- Frame of a robot's head. Datum: quill axis and the frame's underside, x toward the elbow, z up. 600 a year, under a cover.
- Arm's collar: Ø57 at x 109, four M5 at ±18, ±12 about it, two 4 mm dowels at x 101, y ±20.5.
- Quill's bearing: Ø58, flange seat at z -18, six M3 on Ø65.
- Ball screw at x 46: two 22 x 7 bearings from z -9 to 5, held by an M24 x 1 ring.
- Two motor plates at z 37: M4 at x 58.8 and 108.8, y 35; x 59.6 and 109.6, y -35.
- Belt-tensioning bearing housing, Ø27, at x 111, sliding ±1.5 along x; seat z 4.5, two M4 at x 116, y ±24.
- Posts, seated at z 8: M6 at x 46, y ±27.5; M5 at x -8.8, y 32.8. Cover: two M3 from +y at x 25 and 80, z 13.
- Cover's inside: 48 mm round the quill, 50 half-width at x 85, rear end x 135.
- Load: 250 N along the quill.

The quill's load acts 109 mm from the collar: 250 x 0.109 = 27 N m of bending. A 7 mm floor with a rib up to z 30 along each side carries it, and the ribs leave the middle free for belts.

Ribs and pillars rise from one floor and the bearing bosses hang under it, so it is sand cast in A356, and only seats, bores and threads are machined. Quill and screw must run parallel, so their bearing bores are both cut from below. A lip above the screw's bearings takes the upward thrust and the threaded ring clamps them against it.

Four pillars carry the motor plates 37 mm up, with the belts beneath. The bearing housing slides in a slot, its seat sunk to 4.5 mm.

The collar's M5 screws have only the floor's 7 mm of thread. The bearing housing's M4 screws have less still, the 4.5 mm under its sunk seat. Both must be tightened to less than their usual torque, the M5 to 5 N m and the M4 to 2 N m, and secured with thread locker.

The part in build123d (millimetres):

```python
"""Head chassis."""

import functools
import math
from build123d import *

ARM_2 = 275
DRAFT = 1
CORE_DRAFT = 1.5
LEAD_IN = 0.5
DOWEL_PLAY = 0.02
PITCH = {2.5: 0.45, 3: 0.5, 4: 0.7, 5: 0.8, 6: 1, 8: 1.25}
HTD = (3, 0.8, 0.38, ((0.35, 1.15), (0.65, 0.94), (0.88, 0.55), (0.92, 0)), 2, 0.3)  # HTD 3M
GT3 = (3, 0.89, 0.38, ((0.32, 1.08), (0.6, 0.9), (0.8, 0.56), (0.84, 0)), 1.75, 0.3)  # 3GT
LIFT_BELT = (HTD, 51, 20, 24, 9)
FIRST_BELT = (HTD, 52, 16, 40, 9)
SECOND_BELT = (GT3, 110, 16, 54, 12)


def pitch_radius(form, teeth):
    return form[0] * teeth / (2 * math.pi)


@functools.cache
def centres(drive):
    """Distance between the two pulleys at which the belt is taut."""
    form, teeth, n1, n2, _ = drive
    r1, r2, span = pitch_radius(form, n1), pitch_radius(form, n2), form[0] * teeth / 2
    for _ in range(40):
        lean = math.asin((r1 - r2) / span)
        span = (form[0] * teeth - r1 * (math.pi + 2 * lean) - r2 * (math.pi - 2 * lean)) / (2 * math.cos(lean))
    return span


def polar(r, angle, about=(0, 0)):
    return about[0] + r * math.cos(math.radians(angle)), about[1] + r * math.sin(math.radians(angle))


def bolt_circle(d, count, start=0):
    return [polar(d / 2, start + k * 360 / count) for k in range(count)]


def corners(x, y, about=(0, 0)):
    return [(about[0] + i * x, about[1] + j * y) for i, j in ((1, 1), (-1, 1), (-1, -1), (1, -1))]


def pair(x, y):
    return [(x, y), (x, -y)]


B708 = (8, 22, 7, 12.6)
COLLAR_X = 166
COLLAR_SCREWS = corners(18, 12)
COLLAR_DOWELS = pair(8, 20.5)
COLLAR_DOWEL = (4, 24)
CHASSIS_Z = 214
CHASSIS_R, CHASSIS_END, CHASSIS_T, CHASSIS_DROP, QUILL_BOSS, SCREW_BOSS = (47.2, 49.4), 85, 7, 18, 76, 30
RIB_X, RIB_Y, RIB_T, RIB_H = (5, 105), 40.5, 5, 30
SCREW_AT = (46, 0)
SCREW_BEARING_Z = -9
SCREW_LIP = 18
LOCK_RING_M = (24, 1)
COUNTER_AT, MOTOR_Y, HEAD_SLIDE = (centres(SECOND_BELT), 0), 21.5, 1.5
J3_MOTOR = (SCREW_AT[0] + math.sqrt(centres(LIFT_BELT) ** 2 - MOTOR_Y ** 2), MOTOR_Y)
J4_MOTOR = (COUNTER_AT[0] - math.sqrt(centres(FIRST_BELT) ** 2 - MOTOR_Y ** 2), -MOTOR_Y)
PILLAR_D = 11
PILLAR_H = 37
PLATE_SCREWS = [(25, 13.5), (-25, 13.5)]
PILLARS = [(round(motor[0], 1) + x, side * (MOTOR_Y + y)) for motor, side in ((J3_MOTOR, 1), (J4_MOTOR, -1)) for x, y in PLATE_SCREWS]
HOUSING_Z = 4.5
HOUSING_D = 27
HOUSING_ARM = 11
HOUSING_SCREWS = pair(5, 24)
POSTS = pair(46, 27.5)
POST_Z = 8
POST_M = 6
POST_SEAT = 12
LINE_POST_TURN = 105
LINE_POST_M = 5
LINE_POST_STUB = 8
LINE_POST = polar(34, LINE_POST_TURN)
COVER_SCREWS_X, COVER_SCREW_Z, COVER_SCREW_DEPTH = (25, 80), 13, 11  # on the +y side
BUSH_D = 58
BUSH_SCREWS = bolt_circle(65, 6, 30)
NOSE_Z = 205
COVER_WALL = 2.5
BAND_H = 5
COVER_Z = NOSE_Z + BAND_H
SKIRT = ((-5, 0, 50.8, 138, 53, 53), (55, 0, 49.9, 137, 52, 52))
UP = (Align.CENTER, Align.CENTER, Align.MIN)
CENTRE = [(0, 0)]


def rise(length, angle=DRAFT):
    return length * math.tan(math.radians(angle))


def moved(points, by):
    return [(x + by[0], y + by[1]) for x, y in points]


def disc(d, z0, z1, at=CENTRE, mode=Mode.ADD):
    with Locations(*[(x, y, min(z0, z1)) for x, y in at]):
        Cylinder(d / 2, abs(z1 - z0), align=UP, mode=mode)


def bore(d, z0, z1, at=CENTRE):
    disc(d, z0, z1, at, Mode.SUBTRACT)


def cone(d0, z0, d1, z1, at=CENTRE, mode=Mode.ADD):
    (z0, d0), (z1, d1) = sorted(((z0, d0), (z1, d1)))
    with Locations(*[(x, y, z0) for x, y in at]):
        Cone(d0 / 2, d1 / 2, z1 - z0, align=UP, mode=mode)


def boss(d, top, foot, at=CENTRE, angle=CORE_DRAFT, mode=Mode.ADD):
    """A cast or moulded boss that widens from its top to its foot."""
    cone(d, top, d + 2 * rise(abs(top - foot), angle), foot, at, mode)


def countersink(d, mouth, way, at=CENTRE, small=1):
    cone(d, mouth, small, mouth + way * (d - small) / 2, at, Mode.SUBTRACT)


def seat(d, mouth, floor, at=CENTRE):
    """A fitting bore with its lead-in."""
    bore(d, mouth, floor, at)
    countersink(d + 2 * LEAD_IN, mouth, math.copysign(1, floor - mouth), at, d - 1)


def tapped(m, mouth, end, at=CENTRE):
    """A blind thread; its core hole runs two pitches further."""
    bore(m, mouth, end, at)
    bore(m - PITCH[m], mouth, end + math.copysign(2 * PITCH[m], end - mouth), at)


def outline(*circles, z=0):
    """The outline that is stretched round circles (x, y, r), listed anticlockwise."""
    after = circles[1:] + circles[:1]
    ways = [math.degrees(math.atan2(b[1] - a[1], b[0] - a[0]) - math.acos((a[2] - b[2]) / math.dist(a[:2], b[:2]))) for a, b in zip(circles, after)]
    with BuildSketch(Plane.XY.offset(z)) as plan:
        with BuildLine():
            for k, (a, b) in enumerate(zip(circles, after)):
                CenterArc(a[:2], a[2], ways[k - 1], (ways[k] - ways[k - 1]) % 360)
                Line(polar(a[2], ways[k], a), polar(b[2], ways[k], b))
        make_face()
    return plan.sketch


def oblong(size, r, about=(0, 0), z=0):
    return outline(*[(x, y, r) for x, y in corners(size[0] / 2 - r, size[1] / 2 - r, about)], z=z)


def slot_plans(w, slide, at, z=0):
    return [outline((x - slide, y, w / 2), (x + slide, y, w / 2), z=z) for x, y in at]


def slots(w, slide, z0, z1, at):
    """Slots along x in which a screw or boss slides each way."""
    for plan in slot_plans(w, slide, at, z0):
        extrude(plan, amount=z1 - z0, mode=Mode.SUBTRACT)


def level(shape, z):
    """The edges that lie wholly at one height."""
    return [e for e in shape.edges() if all(abs((e @ t).Z - z) < 1e-3 for t in (0, 0.3, 0.7, 1))]


def from_link(points):
    """Places about the collar, as the head sees them."""
    return [(ARM_2 - COLLAR_X - x, -y) for x, y in points]


HOUSING_AT = (round(COUNTER_AT[0]), 0)


def skirt_side(x, z):
    """Half the width of the cover's skirt at x, z above the chassis's underside."""
    _, front, rear, half, corner = blend(SKIRT, z + CHASSIS_Z - COVER_Z)
    return front + (half - front) * x / (rear - corner)


def cover_screws():
    """The outer ends of the cover's two screw holes; their z points outward."""
    return [Location((x, skirt_side(x, COVER_SCREW_Z), COVER_SCREW_Z), (-90, 0, 0)) for x in COVER_SCREWS_X]


def housing_arms(grow, z):
    return [outline((0, 0, HOUSING_ARM / 2 + grow), (x, y, HOUSING_ARM / 2 + grow), z=z) for x, y in HOUSING_SCREWS]


def chassis_plan():
    return outline((0, 0, CHASSIS_R[0]), (CHASSIS_END, 0, CHASSIS_R[1]))


@functools.cache
def chassis_casting(stock=0):
    """A ribbed floor with the bearing bosses under it and the motors' pillars on it."""
    with BuildPart() as chassis:
        disc(4 * CHASSIS_END, 0, CHASSIS_T)
        for y in (RIB_Y, -RIB_Y):
            extrude(outline((RIB_X[0], y, RIB_T / 2 + 0.3), (RIB_X[1], y, RIB_T / 2 + 0.3), z=CHASSIS_T - 1), amount=RIB_H - CHASSIS_T + 1, taper=DRAFT)
        boss(PILLAR_D, PILLAR_H + stock, CHASSIS_T - 1, PILLARS, DRAFT)
        fillet([e for e in level(chassis, CHASSIS_T) if e.length < 2 * CHASSIS_END], 2)
        extrude(chassis_plan(), amount=PILLAR_H + stock, taper=2, mode=Mode.INTERSECT)
        boss(QUILL_BOSS, -CHASSIS_DROP - stock, 0)
        boss(SCREW_BOSS, -CHASSIS_DROP - stock, 0, [SCREW_AT], DRAFT)
        fillet([e for e in level(chassis, 0) if e.geom_type == GeomType.CIRCLE and e.radius < QUILL_BOSS / 2 + 2], 2)
        for x in COVER_SCREWS_X:
            face = skirt_side(x, 0) - COVER_WALL - 0.4
            extrude(oblong((11, face - RIB_Y), 2, (x, (face + RIB_Y) / 2)), amount=COVER_SCREW_Z + 4, taper=DRAFT)
        boss(POST_SEAT - 1, POST_Z + stock, 1, POSTS + [LINE_POST])
        for end in (CHASSIS_T, -CHASSIS_DROP - stock):
            boss(BUSH_D - 6, 0, end, CENTRE, 2, Mode.SUBTRACT)
    return chassis.part


def blend(rows, z):
    """The plan at height z, on the line or parabola through the rows."""
    shares = [math.prod((z - other[0]) / (row[0] - other[0]) for other in rows if other is not row) for row in rows]
    return [sum(share * row[k] for share, row in zip(shares, rows)) for k in range(1, 6)]


low, stop = -CHASSIS_DROP, SCREW_BEARING_Z + 2 * B708[2]
with BuildPart() as chassis:
    add(chassis_casting())
    seat(BUSH_D, low, POST_Z)  # 58 H7 for the rotary ball spline
    tapped(3, low, low + 11, BUSH_SCREWS)
    bore(B708[1], low, stop, [SCREW_AT])  # 22 H7 for a pair of 708
    bore(SCREW_LIP, stop, CHASSIS_T, [SCREW_AT])
    bore(LOCK_RING_M[0] - LOCK_RING_M[1], low, SCREW_BEARING_Z + 0.5, [SCREW_AT])
    seat(LOCK_RING_M[0], low, SCREW_BEARING_Z - 1.5, [SCREW_AT])
    bore(5, 0, CHASSIS_T, from_link(COLLAR_SCREWS))
    bore(POST_M, 0, POST_Z, POSTS)
    seat(COLLAR_DOWEL[0] + DOWEL_PLAY, 0, CHASSIS_T, from_link(COLLAR_DOWELS))
    bore(POST_SEAT, POST_Z, PILLAR_H, POSTS + [LINE_POST])
    tapped(LINE_POST_M, POST_Z, POST_Z - LINE_POST_STUB - 1.5, [LINE_POST])
    tapped(4, PILLAR_H, PILLAR_H - 9.5, PILLARS)
    slots(HOUSING_D + 0.1, HEAD_SLIDE, 0, CHASSIS_T, [HOUSING_AT])
    slots(HOUSING_D + 2, HEAD_SLIDE, HOUSING_Z, CHASSIS_T, [HOUSING_AT])
    for arm in housing_arms(HEAD_SLIDE + 0.3, HOUSING_Z):
        extrude(Pos(*HOUSING_AT) * arm, amount=PILLAR_H, mode=Mode.SUBTRACT)
    bore(4, 0, HOUSING_Z, moved(HOUSING_SCREWS, HOUSING_AT))
    with Locations(*cover_screws()):
        tapped(3, 0, -COVER_SCREW_DEPTH)

result = chassis.part
```
